- Covers the left guide rail over the first 1,950 mm of a robot track, while the carriage's edge runs beneath it.
- Measured from the track's centreline, the floor and the bed's end.
- Beam flank at 248.1 mm, with M4 threads 172 mm high at 175, 575, 975, 1,375 and 1,775 mm.
- Carriage: edge at 242 mm, top at 275 mm. Its drive comes out to 162 mm and rises higher. An end stop reaches 286 mm high.
- At the bed's end a flange stands out to 250 mm, up to 190 mm high and 12.7 mm thick.
- At the other end the next cover adjoins. A joining plate beneath has M4 threads at 201 and 233 mm, 20 mm before the joint.
- Top no higher than 320 mm. It bears a leaning hand, not a person.
- 40 a year; visible surface.

The carriage has to run under the cover, so it can be held only along its outer edge. That makes it an angle: a flank 130 mm high on the beam and a top 64 mm wide reaching inward over the rail.

The top's upper face is at 290 mm. With 1.9 mm sheet its underside clears the end stop by 2 mm and the carriage by 13 mm. The inner edge, 186 mm from the centreline, stays 24 mm from the drive.

Five 5 mm holes in the flank take M4 screws with 0.5 mm of play each way, to line the cover up. Two 4.5 mm holes in the top, at one end only, meet the joining plate and keep the two tops level.

The flank's lower corners are cut away, 27.7 mm long and 31 mm high, which clears the flange. The corner at the other end has the same cut.

S235 sheet is laser cut, bent once and powder coated.

The model, in OpenSCAD:

```openscad
// First left cover.
//
// x = 0 is the flank's outer face, 250 mm from the track's centreline, and x runs outward.
// y = 0 is the joint with the next cover, 1,950 mm from the bed's end, and y runs toward that end.
// z = 0 is the top's upper face, 290 mm above the floor.

$fn = 96;

eps = 0.1;
SHEET = 1.9;
PLATE = 12.7;

WIDTH = 500;
COVER_TOP = 290;
LONG = 3900;
BEAM_TOP = 190;
COVER_W = 64;
COVER_H = 130;
COVER_SCREW_END = 175;
COVER_SCREW_Z = 172;
SPLICE_X = 217;
SPLICE_HOLE_X = 16;
SPLICE_HOLE_Y = 20;

function cover_screw_ys(length) =
    [for (k = [0:4]) COVER_SCREW_END + k * (length - 2 * COVER_SCREW_END) / 4];

// Quarter circle about the bend's centre, from the top to the flank.
function bend(r, centre) =
    [for (k = [0:$fn / 4]) let (a = 90 - k * 360 / $fn) centre + r * [cos(a), sin(a)]];

// Sheet along y, bent with an inside radius of one thickness.
module folded(w, h, t, length) {
    centre = [-2 * t, -2 * t];
    inside = bend(t, centre);
    translate([0, length, 0])
        rotate([90, 0, 0])
            linear_extrude(length)
                polygon(concat(
                    [[-w, 0]],
                    bend(2 * t, centre),
                    [[0, -h], [-t, -h]],
                    [for (i = [len(inside) - 1:-1:0]) inside[i]],
                    [[-w, -t]]
                ));
}

module cover_holes(length) {
    for (y = cover_screw_ys(length))
        translate([eps, y, COVER_SCREW_Z - COVER_TOP])
            rotate([0, -90, 0])
                cylinder(d = 5, h = SHEET + 2 * eps);
    for (side = [-1, 1])
        translate([SPLICE_X - WIDTH / 2 + side * SPLICE_HOLE_X, SPLICE_HOLE_Y, -SHEET - eps])
            cylinder(d = 4.5, h = SHEET + 2 * eps);
}

COVER_NOTCH = [PLATE + 15, BEAM_TOP + 1 - COVER_TOP + COVER_H];  // length and height; clears the flange at the bed's end, and the other end has the same cut

module make_cover(length = LONG / 2) {
    difference() {
        folded(COVER_W, COVER_H, SHEET, length);
        for (y = [0, length])
            translate([-SHEET - eps, y - COVER_NOTCH[0], -COVER_H - eps])
                cube([SHEET + 2 * eps, 2 * COVER_NOTCH[0], COVER_NOTCH[1] + eps]);
        cover_holes(length);
    }
}

make_cover();
```
